- Hangs a vertical ball screw under a 20 mm seat plate and lines it up with the gearbox on top of that plate.
- Pull on the screw: 10.6 kN downward.
- Seat plate: 70 mm bore, which the gearbox's 3 mm pilot enters from above.
- Gearbox: 90 mm square, four M8 threads on a 100 mm circle.
- Bearing unit, from below: 57 mm body, 32 mm deep, four M6 screws on a 70 mm circle.
- Above the bearing body come 2 mm of its inner rings, a 10 mm lock nut that bears on them, 1 mm of gap and a coupling of 50 mm diameter and 59 mm length. The coupling ends 6 mm below the gearbox's face.
- The coupling's clamp screw, 17 mm off the axis, must be reached from the open space beside the housing, towards the lift's middle.
- The gearbox must come off without dropping the screw.

The stack sets the height: 32 + 2 + 10 + 1 + 59 + 6 mm, less the 20 mm seat plate, makes 90 mm. One 57 mm bore runs right through, for the bearing unit below and the coupling above.

Alignment comes from a 5 mm spigot that enters the same 70 mm bore as the gearbox's pilot. Spigot and bearing bore are finished in one holding, so they share an axis.

Four long M8 screws clamp housing, plate and gearbox together. To keep the housing up when the gearbox comes off, two more M8 screws come down through the plate at ±55 mm. Their heads just clear the 90 mm gearbox, which is why the block is 130 mm wide. With the gearbox on, six screws share 10.6 kN, under 2 kN each. With it off two are left, and even the full pull would be only 5.3 kN each, which an M8 holds easily. But the motor's brake comes off with the gearbox, and a ball screw runs back under load, so the lift must first be lowered onto its stops.

An 11 mm hole in the side towards the lift's middle leads a key to the clamp screw. The block is milled from C45 bright bar, which needs no pattern.

CAD program (CadQuery, mm):

```python
"""Lift drive housing, drawn upside down: z points down as fitted.

z = 0 is the lower face, which takes the bearing unit; z = -90 lies against the seat plate. The lift's middle is towards -y."""

import math
import cadquery as cq

# MOUNT_32
BORE, DEPTH = 57, 32
FLANGE_T, PCD, BOLT = 22, 70, 6
W, LENGTH = 90, 90
MOTOR_FACE, PILOT, MOTOR_PCD = 110, 70, 100
SHAFT_L, COUPLING_D = 38, 50

HALF = 65
LOCK_NUT_T = 10
SPIGOT_D = PILOT - 0.04
SPIGOT_L = 5
SEAT_T = 20
LEAD_IN = 0.5
PITCH = {6: 1, 8: 1.25}
CLEARANCE = {8: 9}


def tap(places, d, length, grip):
    """Tapped holes, blind with the tap drill's run-out."""
    pitch = PITCH[d]
    depth = math.ceil(length - grip + 1.6 * pitch)
    thread = places.circle(d / 2).extrude(depth)
    drill = places.circle(round(d - pitch + 0.01, 1) / 2).extrude(depth + math.ceil(1.6 * pitch))
    return thread.union(drill)


# A block with the bearing unit's bore, with a lead-in at its mouth
housing = (
    cq.Workplane("XY", origin=(0, 0, -LENGTH))
    .box(2 * HALF, W, LENGTH, centered=(True, True, False))
    .cut(cq.Workplane("YX").circle(BORE / 2).extrude(LENGTH))
    .faces(">Z")
    .edges("%CIRCLE")
    .chamfer(LEAD_IN)
)

# In one side, a hole in line with the coupling's clamp screw
end = -DEPTH - 3 - LOCK_NUT_T  # where the coupling's hub on the screw ends
middle = SHAFT_L - MOTOR_FACE + 1  # where the two shafts meet
clamp = (round(COUPLING_D / 3), -W / 2, (end + middle + 3) // 2)
housing = housing.cut(cq.Workplane("XZ", origin=clamp).circle(11 / 2).extrude(-W / 2))

# Bearing screws
bearing_screw_l = round((FLANGE_T + 1.8 * BOLT) / 5) * 5
bearing_places = cq.Workplane("YX").polarArray(PCD / 2, 45, 360, 4)
housing = housing.cut(tap(bearing_places, BOLT, bearing_screw_l, FLANGE_T))

# it shares the seat's bore with the motor's pilot
spigot = (
    cq.Workplane("XY", origin=(0, 0, -LENGTH - SPIGOT_L))
    .circle(SPIGOT_D / 2)
    .circle(BORE / 2)
    .extrude(SPIGOT_L)
)
housing = housing.union(spigot)

# Motor screws
housing = housing.cut(
    cq.Workplane("YX")
    .polarArray(MOTOR_PCD / 2, 45, 360, 4)
    .circle(CLEARANCE[8] / 2)
    .extrude(MOTOR_FACE)
)

# it stays on its seat when the motor is changed
housing_places = cq.Workplane("XY", origin=(0, 0, -LENGTH)).pushPoints([(-55, 0), (55, 0)])
housing = housing.cut(tap(housing_places, 8, 30, SEAT_T))

result = housing
```
